The rear wall of a laboratory vacuum oven closes the chamber and anchors the tails of its four heaters. Positions count from the wall's middle, seen from behind.
- The 304 chamber walls end 716.3 x 615.3 mm outside, corner radius 15.4 mm, and 711 x 610 mm inside. The joint must be gas-tight.
- Vacuum inside, 0.1013 N/mm² of air outside, up to 220 °C. Stress between ribs: at most two thirds of the hot proof stress.
- Six upright ribs stand behind the wall; the widest clear span is 102 mm.
- A 25.4 mm port tube enters at the middle. Two 12 mm probe spigots enter 97 and 127 mm to the left, 291 mm up.
- One heater runs outside each chamber wall. Its two lugs, 16 mm wide, take M4 screws 192 mm either side of that wall's middle and 20 mm off its outside.
- Sheet ducts stand 55 mm off the walls.
- 150 a year.

The wall has to hold air pressure between its ribs, seal to the chamber and carry eight heater lugs. I make it as one flat laser-cut blank of stainless 304, which welds to the 304 walls and needs no coating in the vacuum.

Thickness follows from the 102 mm span: 0.1013 x 102² / (2 x 2.66²) = 74 MPa, against 82 MPa allowed for hot 304. Sheet of 2.28 mm would reach 101 MPa.

The outline repeats the outside of the chamber walls, so their ends butt fully against it. The gas-tight weld runs inside, where the ears don't interrupt it. Eight ears, 16 mm wide, grow out of it and reach 28 mm past the walls, well inside the ducts. Each has an M4 thread 20 mm off the wall, with 2.66 / 0.7 = 3.8 turns, enough to locate a heater. Cutting the ears with the blank saves eight brackets and their welds.

The port hole is 25.6 mm and the probe holes 12.2 mm, 0.2 mm over their tubes, for close weld gaps.

The model, in build123d:

```python
"""Chamber back. Eight tapped ears take the heaters' lugs."""

from build123d import *

GA12 = 2.66


def grid(xs, ys):
    return [(x, y) for x in xs for y in ys]


def pair(half):
    return (-half, half)


def row(pitch, count, middle=0):
    return [middle + pitch * (k - (count - 1) / 2) for k in range(count)]


AXIS_Z = 1193  # of chamber, door and port
ROOM_W = 711
ROOM_H = 610
WALL = GA12
COVE = 12.7  # inside radius of the corners where the chamber's walls meet
SHELL_W, SHELL_H, SHELL_R = ROOM_W + 2 * WALL, ROOM_H + 2 * WALL, COVE + WALL
PROBE_MID = -112
PROBE_PITCH = 30
PROBE_DROP = 14
PROBES = grid(row(-PROBE_PITCH, 2, PROBE_MID), (AXIS_Z + ROOM_H / 2 - PROBE_DROP,))  # x, z: control, limit
BOSS_SPIGOT = 12
HEATER_OFF = 20
HEATER_SCREW = 192
LUG_W = 16
PORT_D = 25.4


def round_walls(half, off):
    """Eight places about the chamber's axis: so far to both sides of each wall's middle, and so far off the wall."""
    return grid(pair(half), pair(SHELL_H / 2 + off)) + grid(pair(SHELL_W / 2 + off), pair(half))


roots = round_walls(HEATER_SCREW, 0)
with BuildPart() as back:
    with BuildSketch():
        RectangleRounded(SHELL_W, SHELL_H, SHELL_R)
        for places, turn in ((roots[:4], 90), (roots[4:], 0)):
            with Locations(*places):
                SlotCenterToCenter(2 * HEATER_OFF, LUG_W, rotation=turn)
        with Locations(*round_walls(HEATER_SCREW, HEATER_OFF)):
            Circle(2, mode=Mode.SUBTRACT)
        Circle(PORT_D / 2 + 0.1, mode=Mode.SUBTRACT)
        with Locations(*[(x, z - AXIS_Z) for x, z in PROBES]):
            Circle(BOSS_SPIGOT / 2 + 0.1, mode=Mode.SUBTRACT)
    extrude(amount=WALL)

result = back.part
```
